Job: the jaw that swings shut on the work in a pair of locking pliers, and cuts soft wire up to 2 mm.

Datum: its pivot in the fixed handle, x rearward, y up, jaws shut. A 6.5 mm pin at the datum carries 13.5 kN. A second 6.5 mm pin at (-2, -32.8) joins the moving handle and brings 9.2 kN. Both handles' cheeks stand 7 mm apart.

The fixed jaw's teeth meet yours on a line from the tips at (-61, -3.6), rising 4° rearward; its pads are 13.5 mm wide. It has a flat anvil 14 to 24 mm ahead of the pivot, 0.7 mm below that line. Its tang leaves a relief of 7.1 mm radius above the pivot.

A spring of 0.8 mm wire hooks on at (1.2, -20.4), pulling rearward; its bow is 4.8 mm inside. The jaw opens 59°, and the hook must swivel freely. Grip 7 kN, work up to 39 HRC. 200,000 a year.

Two loaded pins, hard teeth and a cutting edge in one piece point to forged 42CrMo4, hardened to 50 HRC. The plate is ground to 6.8 mm, which leaves 0.1 mm a side between the cheeks. Pin holes are 6.7 mm, for 0.2 mm of play.

The eye has to turn inside the 7.1 mm relief, so it reaches only 6.3 to 6.8 mm from the pivot. That leaves roughly 3 mm of wall round the hole, and I count the eye as the spot to load-test.

Pads 13.5 mm wide carry fine teeth at the tips and a hollow row of coarser ones behind, matching the fixed jaw. The cutter is 10 mm long, with two 28° bevels ground to a 0.2 mm land that resists chipping. It closes while the tips are still 0.3 mm apart, so wire is cut right through.

The spring hole is 3.2 mm. A fan-shaped recess on each face thins the plate there to 3.6 mm, so the hook can swivel without rubbing the cheeks.

The part in FreeCAD (millimetres):

```python
"""Moving jaw."""

import math
import FreeCAD as App
import Part
from FreeCAD import Vector

A = (0, 0)  # moving jaw in the fixed handle
B = (-2, -32.8)  # moving handle on the moving jaw
HOLE = 6.7
JAW_T, PAD_T, NOSE_T, NOSE_SLOPE = 6.8, 13.5, 12, 7
DRAFT, PAD_DRAFT, PAD_ROOT_R = 5, 10, 1
MOVING_JAW = [(-27.5, -0.8, 3), (-40, -7, 20), (-51.5, -1.8, 3), (-61.5, -2.4, 1.5), (-59.6, -8.4, 8), (-45.5, -21.7, 30), (-20.5, -28.3, 35), (-3.6, -41.6, 7),
              (5.2, -37.7, 7), (6.5, 6.3, 6.2), (-5.5, 6.3, 6.2), (-7.5, -2.5, 2), (-12, -2.5, 2), (-15, 0.2, 2)]  # eye
SPRING_HOLE, SPRING_HOLE_D = (1.2, -20.4), 3.2
FAN = [(-3.5, 0, 2), (10, -10, 0), (10, 10, 0)]  # a recess on each side, in which the spring's hook swings clear of the cheeks
FAN_ANGLE, FAN_WEB, FAN_DRAFT = -7, 3.6, 25
BITE = App.Placement(Vector(-61, -3.6, 0), App.Rotation(Vector(0, 0, 1), 4))
PAD = [(-2, -3, 0), (-2, 3, 0), (7, 8, 28), (21, 11.2, 38), (34, 8.4, 7), (35.8, 1, 6), (35.8, -3, 0)]
TIP_TEETH, TIP_PITCH, TIP_DEPTH, TIP_GAP = 6, 1.4, 0.6, 0.3  # the cutter shuts first; the tips follow as the pivot's play is taken up
TEETH, TOOTH_PITCH, TOOTH_DEPTH, ROOT_R = 9, 2.6, 1.4, 0.6
OVAL_FROM, OVAL_AT, OVAL_R, OVAL_H = 9.5, 22.5, 25, 3.9  # arc of the crests: start, middle, radius and rise
CUTTER_FROM, CUTTER_TO, CUTTER_Y, CUTTER_RAMP = 37, 47, -0.7, 0.7
CUTTER_LAND, CUTTER_ANGLE = 0.2, 28
BROACH_L, BROACH_BACK = 53, 8
THROUGH = 60


def corner_arcs(corners, z=0, inset=0):
    """Start, middle, end and centre of the arc at each (x, y, corner radius), counterclockwise, with the sides moved inwards by the inset."""
    points = [Vector(x, y, z) for x, y, _ in corners]
    arcs = []
    for i, (p, (_, _, r)) in enumerate(zip(points, corners)):
        u = (points[i - 1] - p).normalize()
        v = (points[(i + 1) % len(points)] - p).normalize()
        half = u.getAngle(v) / 2
        inwards = (u + v).normalize()
        shift = inset if v.cross(u).z > 0 else -inset  # a hollow corner grows as the sides move in
        p = p + inwards * (shift / math.sin(half))
        if r:
            r -= shift
        centre = p + inwards * (r / math.sin(half))
        arcs.append((p + u * (r / math.tan(half)), centre - inwards * r, p + v * (r / math.tan(half)), centre))
    return arcs


def outline(arcs):
    """The face within the corner arcs and the lines that join them."""
    edges = []
    for i, (start, mid, end, _) in enumerate(arcs):
        edges.append(Part.makeLine(arcs[i - 1][2], start))
        if start != end:
            edges.append(Part.Arc(start, mid, end).toShape())
    return Part.Face(Part.Wire(edges))


def drafted(corners, height, draft):
    """A prism on the XY plane that narrows upwards by the draft angle."""
    low = corner_arcs(corners)
    high = corner_arcs(corners, height, height * math.tan(math.radians(draft)))
    faces = [outline(low), outline(high)]
    for i, (start, _, end, centre) in enumerate(low):
        before, above, above_before = low[i - 1][2], high[i][0], high[i - 1][2]
        faces.append(Part.Face(Part.makePolygon([before, start, above, above_before, before])))
        if start != end:
            a, b = start - centre, end - centre
            side = Part.makeLine(start, above)
            faces.append(side.revolve(centre, a.cross(b), math.degrees(a.getAngle(b))))
    return Part.makeSolid(Part.Shell(faces))


def bite():
    """What the broach takes from the moving jaw."""
    tips = [(k * TIP_PITCH / 2, (-TIP_GAP + (-1) ** k * TIP_DEPTH) / 2, 0) for k in range(-2, 2 * TIP_TEETH)]
    oval = []
    for k in range(2 * TEETH + 1):
        x, root = OVAL_FROM + k * TOOTH_PITCH / 2, k % 2
        crest = OVAL_H - OVAL_R + math.sqrt(OVAL_R**2 - (x - OVAL_AT) ** 2)
        oval.append((x, -(crest + root * TOOTH_DEPTH), root * ROOT_R))
    cutter = [(CUTTER_FROM - CUTTER_RAMP, oval[-1][1], 0), (CUTTER_FROM, CUTTER_Y, 0), (BROACH_L, CUTTER_Y, 0)]
    corners = [*tips, *oval, *cutter, (BROACH_L, BROACH_BACK, 0), (-TIP_PITCH, BROACH_BACK, 0)]
    broach = outline(corner_arcs(corners, -PAD_T)).extrude(Vector(0, 0, 2 * PAD_T))
    broach.Placement = BITE
    return broach


def jaw_forging():
    """The moving jaw as forged."""
    top = PAD_T / 2
    pad = drafted([(x, -y, r) for x, y, r in PAD], top, PAD_DRAFT)
    pad.Placement = BITE
    relief = pad.fuse(Part.makeBox(3 * THROUGH, 2 * THROUGH, JAW_T, Vector(-1.5 * THROUGH, -THROUGH, -JAW_T / 2)))
    around = App.BoundBox(-70, -50, JAW_T / 2 - 0.1, -1, 50, JAW_T / 2 + 0.1)
    root = [edge for edge in relief.Edges if around.isInside(edge.CenterOfMass)]  # root of the pad
    relief = relief.makeFillet(PAD_ROOT_R, root)

    nose = Part.makeBox(2 * THROUGH, 2 * THROUGH, THROUGH, Vector(-THROUGH, -THROUGH, 0))
    nose.Placement = BITE * App.Placement(Vector(0, 0, NOSE_T / 2), App.Rotation(Vector(0, 1, 0), -NOSE_SLOPE))
    fan = drafted(FAN, JAW_T / 2, -FAN_DRAFT)
    fan.Placement = App.Placement(Vector(*SPRING_HOLE, FAN_WEB / 2), App.Rotation(Vector(0, 0, 1), FAN_ANGLE))

    half = drafted(MOVING_JAW, top, DRAFT).common(relief).cut(nose).cut(fan)
    return half.fuse(half.mirror(Vector(0, 0, 0), Vector(0, 0, 1)))


rise = CUTTER_LAND / 2 + JAW_T * math.tan(math.radians(CUTTER_ANGLE))
jaw = jaw_forging().cut(bite())
for way in (1, -1):
    bevel = [(CUTTER_Y, way * CUTTER_LAND / 2), (CUTTER_Y, way * rise), (CUTTER_Y - JAW_T, way * rise)]
    points = [Vector(CUTTER_FROM, y, z) for y, z in bevel]
    wedge = Part.Face(Part.makePolygon(points + points[:1])).extrude(Vector(CUTTER_TO - CUTTER_FROM, 0, 0))
    wedge.Placement = BITE
    jaw = jaw.cut(wedge)
for (x, y), d in ((A, HOLE), (B, HOLE), (SPRING_HOLE, SPRING_HOLE_D)):
    jaw = jaw.cut(Part.makeCylinder(d / 2, THROUGH, Vector(x, y, -THROUGH / 2)))

result = jaw.removeSplitter()
Part.show(result)
```
